A compressor's live parts need an enclosure behind its control door. It stands on the deck behind an opening 550 mm wide between two posts, and a push-on rim seal for 1 to 2 mm sheet must meet the posts' lips and a door stop that starts 1,198 mm above the deck. These faces lie 215.5 mm in front of the enclosure's back; the pressed seal takes 5.5.

From mid-opening and the deck, the back carries: a plate with 12 kg of gear on four standoffs (8.7 mm holes) at x ±235, z 320 and 1,090; M32 glands at x −145 and −85 and five M16 glands from x −25 to 95, all at z 205; a cable cleat on two M6 press nuts at x 151 and 195, z 145. Through the floor come a 60 mm grommet at x 173, 42 forward of the back, and a 14 mm earth stud at x 95, 125 forward. Two feet that bolt the enclosure to the deck, its own two earth studs and a door switch's bracket are welded on later. 300 a year.

One sheet makes the whole enclosure: 1.2 mm DC01, laser-cut with all its holes and folded into a tray 550 wide, 1,200 high and 210 deep. The width puts its rim on the roots of the posts' lips, the height brings it just onto the door stop, and the depth leaves the 5.5 mm that the pressed seal needs. The walls end plain, without a lip, because the seal clips onto the bare edge of both sides and the top. The gland holes are 32.5 and 16.5 mm. The standoffs and the cleat's nuts are pressed into 8.7 mm holes, so neither has to be held from behind. The hole for the earth stud is 40 mm, far wider than the stud, so the box can be lowered over it and a spanner's socket still fits.

The model, in FreeCAD:

```python
"""Electrical box. The origin is the middle of the back's outer face, 600 above the deck; y is up, and z points to the door.
The places in the constants are the cabinet's: x from its left side, y from its front, heights from the floor."""

import math

import FreeCAD as App
import Part
from FreeCAD import Vector

DECK = 95
PANEL_T = 1.2
NUT_HOLE = {4: 5.4, 6: 8.7, 8: 10.5, 10: 14, 12: 17}
BOX_X, BOX_W, BOX_H, BOX_BACK, BOX_DEEP = 1025, 550, 1200, 245, 210
PLATE_MID = 800
PLATE_T = 2
STANDOFF = 10
STANDOFF_D = 8.7
PLATE_Y = BOX_BACK - STANDOFF - PLATE_T
PLATE_SCREWS = [(BOX_X + x, PLATE_MID + z) for x in (-235, 235) for z in (-385, 385)]
GLAND_ROW = 300
SUPPLY_X = 1190
WIRE_LEVEL = 30
SUPPLY_HOLE, SUPPLY_HOLE_D, CLEAT_AT, CLEAT_SCREWS = (SUPPLY_X + 8, PLATE_Y - WIRE_LEVEL), 60, (SUPPLY_X + 8, 240), [(-22, 0), (22, 0)]
MOTOR_GLANDS, SMALL_GLANDS = [(x, GLAND_ROW) for x in (940, 880)], [(x, GLAND_ROW) for x in range(1000, 1121, 30)]
BASE_STUD = (1120, 120)
STUD_HOLE_D = 40


def tray_wall(length, depth, t, radius):
    """One wall of a tray, outside at x = 0."""
    bend = radius + t
    half = length / 2 - bend - 0.3

    def at(x, z):
        return Vector(x, -half, z)

    outer, inner = bend * math.sqrt(0.5), radius * math.sqrt(0.5)
    section = Part.Wire([
        Part.makeLine(at(-bend - t, 0), at(-bend, 0)),
        Part.Arc(at(-bend, 0), at(-bend + outer, bend - outer), at(0, bend)).toShape(),
        Part.makeLine(at(0, bend), at(0, depth)),
        Part.makeLine(at(0, depth), at(-t, depth)),
        Part.makeLine(at(-t, depth), at(-t, bend)),
        Part.Arc(at(-t, bend), at(-bend + inner, bend - inner), at(-bend, t)).toShape(),
        Part.makeLine(at(-bend, t), at(-bend - t, t)),
        Part.makeLine(at(-bend - t, t), at(-bend - t, 0)),
    ])
    wall = Part.Face(section).extrude(Vector(0, 2 * half, 0))
    panel = Part.makeBox(t, length - 2 * (t + 0.15), depth - bend - 0.5, Vector(-t, t + 0.15 - length / 2, bend + 0.5))
    return wall.fuse(panel).removeSplitter()


def tray(w, h, depth, t):
    """A sheet w x h with its outer face on z = 0 and four walls folded up."""
    radius = t
    bend = radius + t
    base = Part.makeBox(w - 2 * bend, h - 2 * bend, t, Vector(bend - w / 2, bend - h / 2, 0))
    walls = []
    for angle, across, length in ((0, w, h), (180, w, h), (90, h, w), (270, h, w)):
        wall = tray_wall(length, depth, t, radius).translated(Vector(across / 2, 0, 0))
        walls.append(wall.rotated(Vector(0, 0, 0), Vector(0, 0, 1), angle))
    return base.multiFuse(walls).removeSplitter()


def shifted(places, *origins):
    return [(x + u, y + v) for x, y in origins for u, v in places]


BOX_MID = DECK + BOX_H / 2

centre = (-BOX_X, -BOX_MID)
box = tray(BOX_W, BOX_H, BOX_DEEP, PANEL_T)
holes = []
for d, places in ((STANDOFF_D, PLATE_SCREWS), (NUT_HOLE[6], shifted(CLEAT_SCREWS, CLEAT_AT)), (32.5, MOTOR_GLANDS), (16.5, SMALL_GLANDS)):
    for x, y in shifted(places, centre):
        holes.append(Part.makeCylinder(d / 2, PANEL_T, Vector(x, y, 0)))
for d, (x, y) in ((SUPPLY_HOLE_D, SUPPLY_HOLE), (STUD_HOLE_D, BASE_STUD)):
    holes.append(Part.makeCylinder(d / 2, BOX_H / 2, Vector(x - BOX_X, 0, BOX_BACK - y), Vector(0, -1, 0)))

result = box.cut(holes)
Part.show(result)
```
